An over-centre latch holds a folding drone arm spread. In flight the rotor's lift also presses the arm's joint shut; on the ground the latch alone does. Two of these links, one on each side of the lever, pull the lever's pin toward a hook's pin. The pins are hard, 4 mm thick (ground to m6, 4.004 to 4.012 mm) and 30 mm apart. They must neither turn nor creep in the link, because lever and hook run on them. Measured from the latch's middle plane, the lever's side is at 8 mm and the pins end at 11 mm. The arm's sleeve lies below, 7 mm under the pins' centres; above is free.

The pair carries 400 N when shut and 820 N as the lever passes dead centre. Joint faces bed in by a few hundredths of a millimetre, so each link should stretch at least 0.05 mm under its 200 N. It works outdoors, and 1,200 are needed a year.

A straight link would be too stiff: a little bedding-in would take the tension away. I bow this one by 6 mm, so that it bends like a spring. With a waist of 3.5 × 2.5 mm it gives 200 × 576 / (193,000 × 8.93) = 0.07 mm at its working load.

At dead centre each link carries 410 N. Bending over the 6 mm offset gives about 480 MPa, and direct pull adds 47 MPa. That calls for spring-hard stainless 301, which also stands the weather.

The outline is flat, so it is laser-cut from sheet. The laser is not accurate enough for a press fit, so both eyes are drilled and reamed in a jig, to 3.99 mm. At 3.97 mm the pins would have 0.034 to 0.042 mm of press and load the bore to over 1,400 MPa, while spring-hard 301 yields at about 1,000. The 3.99 mm eyes leave 0.014 to 0.022 mm of press and at most 950 MPa, and each eye still grips its pin with over 1.5 N m, against a drag of under 0.2 N m from lever or hook. The eyes are 9 mm across, and 2 mm fillets lead into the waist. The bow points up, away from the sleeve. At 2.5 mm thick, the link fits between lever and pin end with a little play.

The part in CadQuery (millimetres):

```python
"""Latch link. The lever's pin is at the origin, the hook's pin on +X, one flat face at z = 0; up is -Y."""

import math
import cadquery as cq

PIN_PRESS = 0.01  # eyes reamed to 3.99 for m6 pins; a tighter eye would yield
LINK_PIN = (-16, 29.5)
HOOK_PIN = (14, 29)
LATCH_PIN_D = 4
LINK_T = 2.5
LINK_EYE, LINK_WAIST, LINK_BOW = 9, 3.5, 6  # the bows are the latch's spring: 6 kN/mm the pair, 4 with pins, lever and hook; 820 N over dead centre
LINK_L = math.dist(LINK_PIN, HOOK_PIN)

eyes = [(0, 0), (LINK_L, 0)]
bow_r = ((LINK_L / 2) ** 2 + LINK_BOW**2) / (2 * LINK_BOW)
# half the waist, square to the bow at its ends
dx = LINK_WAIST / 2 * (LINK_L / 2) / bow_r
dy = LINK_WAIST / 2 * (bow_r - LINK_BOW) / bow_r

bow = (
    cq.Workplane("XY")
    .moveTo(-dx, -dy)
    .threePointArc((LINK_L / 2, -LINK_BOW - LINK_WAIST / 2), (LINK_L + dx, -dy))
    .lineTo(LINK_L - dx, dy)
    .threePointArc((LINK_L / 2, -LINK_BOW + LINK_WAIST / 2), (dx, dy))
    .close()
    .extrude(LINK_T)
)
eye_discs = (
    cq.Workplane("XY", origin=(LINK_L / 2, 0, 0))
    .polarArray(LINK_L / 2, 0, 360, 2)
    .circle(LINK_EYE / 2)
    .extrude(LINK_T)
)
pin_holes = (
    cq.Workplane("XY")
    .pushPoints(eyes)
    .circle((LATCH_PIN_D - PIN_PRESS) / 2)
    .extrude(LINK_T)
)

link = (
    bow.union(eye_discs)
    .edges("|Z")
    .filter(lambda e: e.Center().y < -0.1)
    .fillet(2)
    .cut(pin_holes)
)

result = link
```
